A motor drive board sits under the aluminium cap of a closed robot joint, and about 12 W must get from its power stage into that cap. On the board a bare area of 40 × 15 mm is free for this, covered by a soft pad 1.5 mm thick when pressed; the cap has a pocket of 46 × 16 mm, 0.5 mm deep and with 3 mm corner radii, straight above it. Wires looped over the board's plugs need 20 mm between board and cap, the board's standoffs will be chosen to suit, the load is only the pad's pressure, and 600 pieces a year are needed.

This is a plain bar end, 40 × 15 × 20 mm, sawn from 6061 flat bar. Nothing in the job asks for more than flat faces and a short path.

The footprint covers the whole bare area, because every square millimetre carries heat. The height comes from the wires: 20 mm of block and 1.5 mm of pad, less the 0.5 mm sunk in the pocket, leave 21 mm between board and cap. The extra length costs little: 12 × 0.020 / (167 × 0.0006) = 2.4 K. The pad takes up the height error, so a sawn length is exact enough.

The corners stay square. The pocket is longer than the block by its two corner radii, so the block sits flat on the floor without any rounding. Heat-conducting epoxy bonds it there.

CAD program (FreeCAD, mm):

```python
"""Large heat block."""

import FreeCAD as App
import Part
from FreeCAD import Vector

land = (40, 15)  # length and width of the bare board over the bridge
HEAT_BLOCK = 20


def make_heat_block():
    length, width = land
    return Part.makeBox(length, width, HEAT_BLOCK, Vector(-length / 2, -width / 2, -HEAT_BLOCK))


result = make_heat_block()
Part.show(result)
```
